This is the lower, swinging die of toggle-driven crimping pliers for three sizes of insulated terminal.

In mm from its pivot, x along the nests (tip negative), y toward the upper die, shut:
- Pivot pin 7.9 at (0, 0); drive pin 7.9 at (14.7, -32.2).
- It works between plates 8.3 apart, both round the drive pin and behind x = -10.5.
- Terminal axes: x = -41, -31.7, -20; y = -1.95, -1.9, -1.45.
- Closed heights: conductor 2.5, 2.9, 3.9 at the far face; insulation 3.9, 4.1, 5.5 at the near face.
- The upper die's punches are 5.7, 6.7 and 9.2 wide at their ends, flanks 12°.
- The dies touch at the tip, x = -46, y = 0.5.
- The upper die lies between the same plates and leaves a round space of 8.8 radius about the pivot.
- At 12.2° open it must rest on a stop from (8.6, 1.7) to (14.1, -5.9).
- Shut, its end beyond the drive pin must stop the toe of the toggle's link, at (25.5, -34), to keep the toggle short of straight.
- The nests must be marked.

Worst load: 18 kN at the yellow nest, 26 kN at the pivot, 10.7 kN at the drive pin. 10,000 a year.

The pivot is loaded hardest: 26,000/(8 × 8) = 406 MPa of bearing in an 8 mm thick body. Hardened 42CrMo4 takes that. With its nests and curved outline the jaw is investment cast, and only the bores and conductor nests are cut.

The eye at the pivot has 4 mm of wall and blends into the nest land with a 3 mm radius. Round the drive pin the wall is 4.5 mm at its thinnest and grows to 7.7 mm; the thin side is a compromise for a slim jaw. The metal stays full thickness within 10 mm of that pin's centre. Elsewhere 2 mm recesses on both faces leave a 4 mm web.

Troughs with 12° flanks receive the upper punches. A near-side pad, 2.5 mm high and 4.5 mm at the yellow nest, gives length for both crimp zones. The straight back, 8 mm from the pivot's centre, lands on the stop, and the round end beyond the drive pin stops the link's toe. One dot, two dots and a dash name the nests.

The model, in FreeCAD:

```python
"""Moving jaw, on the brief's axes, with z from mid-thickness toward the near face.

Points A to D are on the frame's axes, in which this jaw is turned by LOWER_ANGLE.
"""

import FreeCAD as App
import Part
from FreeCAD import Vector
from math import acos, atan2, cos, degrees, hypot, radians, sin, tan


def swung(x, y, angle):
    a = radians(angle)
    return x * cos(a) - y * sin(a), x * sin(a) + y * cos(a)


def polar(length, angle):
    return Vector(*swung(length, 0, angle))


def bearing(v):
    return degrees(atan2(v.y, v.x))


JAW_T = 8
A = Vector(0, 0)  # moving jaw on the frame
B = Vector(25, -25)  # handle on the moving jaw
C = Vector(39, -9.5)  # knee of the toggle
D = Vector(49.5, 12)  # eccentric axle
SQUEEZE = 4.6
LARGE = 8
THROW = 1
SCREW_ANGLE = 128
WHEEL_NOTCHES = 10
WHEEL_PITCH = 360 / WHEEL_NOTCHES
WHEEL_SKEW = WHEEL_PITCH * 5 / 8  # between the notches and the flats of the wheel that sets the eccentric
SETTING = SCREW_ANGLE - 4 * WHEEL_PITCH + WHEEL_SKEW  # the wheel's zero: with the pins centred and no load, the lands just meet
CAM_AT = D + polar(THROW, SETTING)


def jaw_turn(handle):
    """How far the jaw opens when the handle is turned on it."""
    arm = C - B
    knee = B + Vector(*swung(arm.x, arm.y, handle))
    spread = acos((knee.Length**2 + CAM_AT.Length**2 - (CAM_AT - C).Length ** 2) / (2 * knee.Length * CAM_AT.Length))
    return bearing(CAM_AT) - degrees(spread) - bearing(knee)


JAW_SHUT = jaw_turn(SQUEEZE)
DIE_ANGLE = 20
LOWER_ANGLE = DIE_ANGLE - JAW_SHUT
TIP, PAD_STEP, PAD_END = -46, -26.5, -13.5
PAD_H, STEP_H, STEP_SLOPE, PAD_R = 2.5, 2, 15, 0.8
LOWER_PAD = 7.2
LOWER_BLEND = 2.4
LAND = 0.5
FLOOR = -2.7
FLANK = 12
BELL, BARREL_L, RAMP = 0.5, 4.5, 2  # from the far face: a bell mouth, the conductor crimp, and a ramp to the insulation crimp
NESTS = [  # x, trough, then (oval, height, gap beside the oval) of the conductor crimp and of the insulation crimp, both over the sleeve
    (-41, 5.7, (4.6, 2.5, 0.9), (4.4, 3.9, 1.5)),  # red terminals to DIN 46237, 0.5 to 1 mm2
    (-31.7, 6.7, (5.4, 2.9, 0.9), (4.8, 4.1, 1.6)),  # blue, 1.5 to 2.5 mm2
    (-20, 9, (7.4, 3.9, 1), (6.2, 5.5, 2.5)),  # yellow, 4 to 6 mm2
]  # a conductor crimp has four fifths of the section of barrel, sleeve and largest wire, and its gap takes the folded sleeve
SIGN_DEPTH = 0.4
DOT_Y, DOT_D, DOT_PITCH, DASH_L = -5.5, 1.6, 2.8, 3.3
EDGE_R, ROOT_R = 0.5, 0.5
HUB_R = 8
THROAT_R = 3
BACK_ANGLE, BACK_L = -66.5, 28  # the moving jaw's back
DRIVE_EYE = [(38, -28.5, HUB_R), (*swung(BACK_L, HUB_R, BACK_ANGLE), THROAT_R)]  # between the handle plates its wall round pin B grows from 4.5 to 7.7
MOVING_OUTLINE = [(TIP, LAND, 0), (TIP, -14, 4), (-19.5, -32, 165), (15.5, -41.5, HUB_R), *DRIVE_EYE,
                  (*swung(-20, HUB_R, BACK_ANGLE), HUB_R), (-8.3, LAND, THROAT_R)]
MOVING_HOLES = [(A.x, A.y), swung(B.x, B.y, -LOWER_ANGLE)]
MOVING_WEB = [(-43.5, -13.5, 3), (-18.5, -29.5, 130), (9, -38.5, 0), (17.5, -27.5, 0), (11.5, -12.5, 1)]
WEB_DEPTH, WEB_BOSS_R, WEB_R = 2, 10, 0.8


def rounding(before, corner, after):
    """Where the arc at a corner (x, y, radius) starts, passes and ends."""
    p, r = Vector(*corner[:2]), corner[2]
    u = (Vector(*before[:2]) - p).normalize()
    v = (Vector(*after[:2]) - p).normalize()
    half = u.getAngle(v) / 2
    middle = p + (u + v).normalize() * (r / sin(half) - r)
    return p + u * (r / tan(half)), middle, p + v * (r / tan(half))


def along(at, corners):
    """Draw a path from a point on round all corners between the first and the last; give its edges and its end."""
    edges = []
    for before, corner, after in zip(corners, corners[1:], corners[2:]):
        start, middle, end = rounding(before, corner, after)
        edges.append(Part.LineSegment(at, start).toShape())
        if corner[2]:
            edges.append(Part.Arc(start, middle, end).toShape())
        at = end
    return edges, at


def outline(corners, z=0):
    start = rounding(corners[-1], corners[0], corners[1])[2]
    edges, end = along(start, [*corners, *corners[:2]])
    return Part.Wire(edges).translated(Vector(0, 0, z))


def rounded_rect(x, z, length, width, inset=0):
    a, b, r = length / 2 - inset, width / 2 - inset, PAD_R - inset
    return outline([(x - a, -b, r), (x + a, -b, r), (x + a, b, r), (x - a, b, r)], z)


def jaw_blank(corners, width, blend):
    """A jaw's flat body with the two-step pad that carries its nests."""
    length = PAD_END - TIP
    a, b = length + blend + 0.2, width + blend + 0.2
    base = Part.makeBox(2 * a, 2 * b, JAW_T, Vector(TIP - a, -b, -JAW_T / 2))
    lower = Part.Face(rounded_rect(TIP, JAW_T / 2, 2 * length, 2 * width)).extrude(Vector(0, 0, PAD_H))
    middle, step = (PAD_STEP + PAD_END) / 2, JAW_T / 2 + PAD_H
    upper = Part.makeLoft(
        [
            rounded_rect(middle, step, PAD_END - PAD_STEP, 2 * width),
            rounded_rect(middle, step + STEP_H, PAD_END - PAD_STEP, 2 * width, STEP_H * tan(radians(STEP_SLOPE))),
        ],
        True,
        True,
    )
    pad = base.fuse(lower)
    foot = []
    for e in pad.Edges:
        c = e.CenterOfMass
        if abs(c.x - TIP) < length + 0.1 and abs(c.y) < width + 0.1 and abs(c.z - JAW_T / 2) < 0.1:
            foot.append(e)
    pad = pad.makeFillet(blend, foot).fuse(upper)
    pad = pad.common(Part.Face(outline(corners, -2 * JAW_T)).extrude(Vector(0, 0, 4 * JAW_T)))

    blank = Part.Face(outline(corners, -JAW_T / 2)).extrude(Vector(0, 0, JAW_T))
    blank = blank.makeFillet(EDGE_R, [e for e in blank.Edges if e.BoundBox.ZLength < 0.1])
    return blank.fuse(pad).removeSplitter()


def recess(corners, boss):
    """The hollows on both faces that leave a web within a rim, and a boss round a hole."""
    floor = JAW_T / 2 - WEB_DEPTH
    hollow = Part.Face(outline(corners, floor)).extrude(Vector(0, 0, WEB_DEPTH))
    hollow = hollow.cut(Part.makeCylinder(WEB_BOSS_R, JAW_T, Vector(*boss, 0)))
    upright = [e for e in hollow.Edges if e.BoundBox.ZLength > WEB_DEPTH / 2]
    hollow = hollow.makeFillet(
        1,
        [e for e in upright if hypot(e.CenterOfMass.x - boss[0], e.CenterOfMass.y - boss[1]) < WEB_BOSS_R + 0.1],
    )
    hollow = hollow.makeFillet(WEB_R, [e for e in hollow.Edges if e.BoundBox.ZMax < floor + 0.1])
    return hollow.fuse(hollow.mirror(Vector(0, 0, 0), Vector(0, 0, 1)))


def trough_half(trough, y):
    return trough / 2 + (y - FLOOR) * tan(radians(FLANK))


def nest_axis(sleeve):
    return FLOOR + sleeve[2] / 2


def nest_room(nest, side, stock):
    """What the upper (1) or lower (-1) die leaves free. All its sections lie on the terminal's axis: flats with half an oval between them."""
    x, trough, barrel, sleeve = nest
    axis, z = nest_axis(sleeve), -JAW_T / 2
    mouth, rough = (barrel[0], barrel[1] + BELL, barrel[2] + BELL), (barrel[0], barrel[1] - 2 * stock, barrel[2])
    zones = [(BELL, mouth, barrel), (BARREL_L, rough, rough), (RAMP, barrel, sleeve), (JAW_T, sleeve, sleeve)]
    room = []
    for length, *ends in zones:
        sections = []
        for level, (oval, height, gap) in zip((z, z + length), ends):
            flat, away = axis + side * gap / 2, axis - side * JAW_T / 2
            near, far = (trough_half(trough, y) + max(side, 0) for y in (flat, away))  # above, it runs out past the punch
            corners = [(x + oval / 2, flat, 0), (x + near, flat, ROOT_R), (x + far, away, ROOT_R),
                       (x - far, away, ROOT_R), (x - near, flat, ROOT_R), (x - oval / 2, flat, 0)]
            right, left = Vector(x + oval / 2, flat), Vector(x - oval / 2, flat)
            edges, end = along(right, corners)
            edges.append(Part.LineSegment(end, left).toShape())
            edges.append(Part.Arc(left, Vector(x, axis + side * height / 2), right).toShape())
            sections.append(Part.Wire(edges).translated(Vector(0, 0, level)))
        room.append(Part.makeLoft(sections, True, True))
        z += length
    return room[0].multiFuse(room[1:]).removeSplitter()


stock = 0

jaw = jaw_blank(MOVING_OUTLINE, LOWER_PAD, LOWER_BLEND).cut(recess(MOVING_WEB, MOVING_HOLES[1]))
for nest in NESTS:
    jaw = jaw.cut(nest_room(nest, -1, stock))

# one dot, two dots and a dash name the nests
red, blue, yellow = (n[0] for n in NESTS)
for x in (red, blue - DOT_PITCH / 2, blue + DOT_PITCH / 2):
    jaw = jaw.cut(Part.makeCylinder(DOT_D / 2, SIGN_DEPTH, Vector(x, DOT_Y, JAW_T / 2 + PAD_H - SIGN_DEPTH)))

r, half, z = DOT_D / 2, (DASH_L - DOT_D) / 2, JAW_T / 2 + PAD_H + STEP_H
p1 = Vector(yellow - half, DOT_Y - r, z)
p2 = Vector(yellow + half, DOT_Y - r, z)
p3 = Vector(yellow + half, DOT_Y + r, z)
p4 = Vector(yellow - half, DOT_Y + r, z)
dash = Part.Wire([
    Part.LineSegment(p1, p2).toShape(),
    Part.Arc(p2, Vector(yellow + half + r, DOT_Y, z), p3).toShape(),
    Part.LineSegment(p3, p4).toShape(),
    Part.Arc(p4, Vector(yellow - half - r, DOT_Y, z), p1).toShape(),
])
jaw = jaw.cut(Part.Face(dash).extrude(Vector(0, 0, -SIGN_DEPTH)))
if not stock:
    for x, y in MOVING_HOLES:
        jaw = jaw.cut(Part.makeCylinder(LARGE / 2, 4 * JAW_T, Vector(x, y, -2 * JAW_T)))

result = jaw.removeSplitter()
Part.show(result)
```
